Design the right side wall of a tracked vehicle's welded hull. Coordinates are x forward from the middle, z above ground; the outer face is 150 mm from the centreline.

It stands on a floor at z 203, and behind x -390 on a 4 mm pan at z 140 whose rear corner is chamfered 60 mm on the outside. Ends: x ±591. The deck frame seals on top at z 395, with M8 screws at x -550, 0 and 550, 20 mm inside the outer face.

The sprocket's bearing housing centres in a 12 mm inner doubler at (-495, 236): 95 mm spigot, eight M8 on 115 mm, the first 22.5° off the x axis. It brings 12.7 kN, 110 mm outboard. Other interfaces:

- gearbox arm, M12: (-295, 236)
- brake-release plug, M14 x 1.5: (-155, 290)
- shelf, M5: x -485, -350, -215, z 356
- panel, M6 screws: x 575, z 270 and 355
- 80 mm fan, M4 on a 71.5 mm square: (520, 318); it blows 20 l/s outward.

Yearly need: 120.

One sheet has to be wall, sealing rim and mounting face for the drive. I laser-cut it from 4 mm S235 and bend it once, so its bore, slots and clearance holes come from one cut and agree with each other.

The bend makes a 36 mm lip at the top. It stiffens the long edge, gives the deck's seal a flat land and takes three 11 mm holes for M8 rivet nuts. The lower edge steps down from z 203 to 140 at the rear and follows the pan's chamfer.

The drive's moment, 12.7 kN x 110 mm = 1.4 kN m, is too much for bare sheet, so it belongs to the doubler. The wall's bore is therefore 95.4 mm, clear of the spigot, and its eight holes are 9 mm.

The fan blows through seven upright slots, 64 x 6 mm. Their 26 cm² passes 20 l/s at about 8 m/s, which helps to keep spray out. The 4 mm wall is tapped directly for the fan's screws and the M14 plug.

The model, in CadQuery:

```python
"""Right hull side."""

import math
import cadquery as cq

SIDES = RIGHT, LEFT = -1, 1
CLEAR = {3: 3.4, 4: 4.5, 5: 5.5, 6: 6.6, 8: 9, 10: 11, 12: 13.5, 16: 17.5}
CLINCH = {5: (6.4, 8.7, 2), 6: (8.7, 11, 4)}  # clinch nuts: shank, body, height
WHEEL_Z = 236
SPROCKET_X = -495
HULL_HALF, HULL_END, HULL_BOTTOM, HULL_TOP = 150, 595, 200, 395
WALL, FLOOR_T, HULL_LIP = 4, 3, 36
WALL_X = HULL_END - WALL
FLOOR_Z = HULL_BOTTOM + FLOOR_T
PAN_FRONT = -386
PAN_BOTTOM = 136
PAN_CHAMFER = 60  # the rear corner lies inside the tracks' slope, so that they meet a kerb first
TUBE = 40
RAIL_Y = HULL_HALF - TUBE / 2
VENT_X, VENT_Z, VENT_W, VENT_L, VENT_PITCH, VENTS = 520, 318, 6, 64, 10, 7
PANEL_SCREW_X = 575
PANEL_SCREW_ZS = (270, 355)
HULL_SCREWS = [(x, s * RAIL_Y) for s in SIDES for x in (-550, 0, 550)]
RIVET_NUT_D = 11
GEAR_OFFSET = 75
GEAR_NOSE = 112
GEAR_PCD = 115
GEAR_BOLT = 8
GEAR_BOLT_COUNT = 8
ARM_L = 200
ARM_BOLT = 12
STATOR_L = 193
MOTOR_X, MOTOR_Z = SPROCKET_X + GEAR_NOSE, WHEEL_Z + GEAR_OFFSET
RELEASE_AT = (STATOR_L + 35, -21)
RELEASE_PORT_D = 14
WALL_BORE = 95.4
SHELF_X = -350
BRACKET_SCREW_XS, BRACKET_SCREW_Z = (-135, 0, 135), 356
FAN_HOLES = 71.5


def pan_chamfer(depth):
    """The leg of the drive pan's chamfer at that depth under its outer face."""
    return PAN_CHAMFER - depth * (2 - math.sqrt(2))


side = RIGHT

outer, inner, lip = side * HULL_HALF, side * (HULL_HALF - WALL), side * (HULL_HALF - HULL_LIP)
bend_y, bend_z = side * (HULL_HALF - 2 * WALL), HULL_TOP - 2 * WALL
bottom, leg = PAN_BOTTOM + WALL, pan_chamfer(WALL)

# bent sheet
wall = (
    cq.Workplane("YZ")
    .moveTo(outer, PAN_BOTTOM)
    .lineTo(outer, bend_z)
    .tangentArcPoint((bend_y, HULL_TOP), relative=False)
    .lineTo(lip, HULL_TOP)
    .lineTo(lip, HULL_TOP - WALL)
    .lineTo(bend_y, HULL_TOP - WALL)
    .tangentArcPoint((inner, bend_z), relative=False)
    .lineTo(inner, PAN_BOTTOM)
    .close()
    .extrude(WALL_X, both=True)
)

outline = (
    cq.Workplane("XZ")
    .polyline([
        (-WALL_X, bottom + leg), (leg - WALL_X, bottom), (PAN_FRONT - WALL, bottom), (PAN_FRONT - WALL, FLOOR_Z),
        (WALL_X + 1, FLOOR_Z), (WALL_X + 1, HULL_TOP + 1), (-WALL_X, HULL_TOP + 1),
    ])
    .close()
    .extrude(HULL_HALF + 1, both=True)
    .edges("|Y")
    .filter(lambda e: e.Center().z < FLOOR_Z - 1)
    .fillet(WALL + 1)
)
wall = wall.intersect(outline)

# gear and arm
gear_holes = (
    cq.Workplane("XZ", origin=(SPROCKET_X, inner, WHEEL_Z))
    .circle(WALL_BORE / 2)
    .polarArray(GEAR_PCD / 2, 180 / GEAR_BOLT_COUNT, 360, GEAR_BOLT_COUNT)
    .circle(CLEAR[GEAR_BOLT] / 2)
    .pushPoints([(ARM_L, 0)])
    .circle(CLEAR[ARM_BOLT] / 2)
    .extrude(WALL)
)

# release port, shelf brackets and end panel
screw_holes = (
    cq.Workplane("XZ", origin=(0, inner, 0))
    .pushPoints([(MOTOR_X + RELEASE_AT[0], MOTOR_Z + RELEASE_AT[1])])
    .circle(RELEASE_PORT_D / 2)  # M14 x 1.5
    .pushPoints([(SHELF_X + x, BRACKET_SCREW_Z) for x in BRACKET_SCREW_XS])
    .circle(CLEAR[5] / 2)
    .pushPoints([(PANEL_SCREW_X, z) for z in PANEL_SCREW_ZS])
    .circle(CLINCH[6][0] / 2)
    .extrude(WALL)
)

# vents and fan
vent_holes = (
    cq.Workplane("XZ", origin=(VENT_X, inner, VENT_Z))
    .rarray(VENT_PITCH, 1, VENTS, 1)
    .slot2D(VENT_L, VENT_W, 90)
    .rarray(FAN_HOLES, FAN_HOLES, 2, 2)
    .circle(4 / 2)  # M4
    .extrude(WALL)
)

# rivet nuts in the lip
rivet_nut_holes = (
    cq.Workplane("XY", origin=(0, 0, HULL_TOP))
    .pushPoints(HULL_SCREWS)
    .circle(RIVET_NUT_D / 2)
    .extrude(-WALL)
)

result = wall.cut(gear_holes).cut(screw_holes).cut(vent_holes).cut(rivet_nut_holes)
```
